This upright frame hangs under the lower deck of a 250 g folding quadcopter, guides the battery's front end and is the front foot on which about three quarters of the weight rest. Heights are from the floor and x from the centreline: the deck's underside is at 19 mm, and the deck is 1.8 mm thick, with round-ended slots of 8.1 × 2.1 mm at x ±7; the pack is 46.4 mm wide and 12.1 mm high, its underside at 2.5 mm, with a lug 1.1 mm high on top from x 15.2 to 21, which must let it in one way up only. Behind the frame, a printed cradle is bonded on between x 23.5 and 25.7 on each side; the aircraft works outdoors, and 300 frames are needed a year.

A flat outline with one opening suits 2 mm phenolic laminate, routed from one side. Two tabs, 6 mm wide, go up into the deck's slots and stop 0.1 mm short of its top face. Round reliefs at their roots let the frame's shoulders sit flat on the deck.

The opening clears the pack by 0.25 mm at each side and on top, and by 0.1 mm below. Its notch is 0.8 mm wider than the lug at each end. Upside down, the lug already meets the cradle's rear hoop, and the lower strip has no notch either, so the pack stays out.

The frame is 51.4 mm wide, which leaves legs of only 2.25 mm beside the pack. They are slender, so they rely on the cradle bonded behind them. The strip under the pack is 2.4 mm high and stands on the ground. The opening's corners have the cutter's radius of 0.85 mm, less than the pack's own 1 mm.

The model, in OpenSCAD:

```openscad
// Battery frame. y is the height above the floor.

$fn = 96;

PLATE = 2;  // side plates and battery frame
DECK_T = 1.8;  // decks
BELLY_Z = 19;  // underside of the lower deck
FLOOR_Z = BELLY_Z + DECK_T;
RELIEF = 0.85;  // radius of the router's reliefs at the roots of tabs
TAB_L = 6;
FRAME_X = 25.7;
FRAME_TABS = [-7, 7];
PACK_X = 23.2;
PACK_Z = 2.5;
PACK_H = 12.1;
PACK_PLAY = 0.25;
KEY_X = [15.2, 21];  // lug that lets the pack in one way up only
KEY_H = 1.1;

// A rectangle between two opposite corners, with rounded corners.
module rounded(low, high, r) {
    offset(r) offset(delta = -r)
        translate(low) square(high - low);
}

module plate() {
    hull()
        for (side = [-1, 1]) {
            translate([side * (FRAME_X - 1.8), 1.8]) circle(1.8);
            translate([side * (FRAME_X - 3), BELLY_Z - 3]) circle(3);
        }
}

module tabs() {
    for (u = FRAME_TABS)
        rounded([u - TAB_L / 2, BELLY_Z - 1], [u + TAB_L / 2, FLOOR_Z - 0.1], 0.4);
}

// Round reliefs for the inside corners beside the tabs.
module reliefs() {
    for (u = FRAME_TABS, side = [-1, 1])
        translate([u + side * (TAB_L / 2 + 0.5), BELLY_Z + 0.5]) circle(RELIEF);
}

// Opening for the pack and its lug.
module pack() {
    x = PACK_X + PACK_PLAY;
    low = PACK_Z - 0.1;
    high = PACK_Z + PACK_H + PACK_PLAY;
    rounded([-x, low], [x, high], RELIEF);
    rounded([KEY_X[0] - 0.8, high - 4], [KEY_X[1] + 0.8, high + KEY_H], RELIEF);
}

linear_extrude(PLATE)
    difference() {
        union() {
            plate();
            tabs();
        }
        reliefs();
        pack();
    }
```
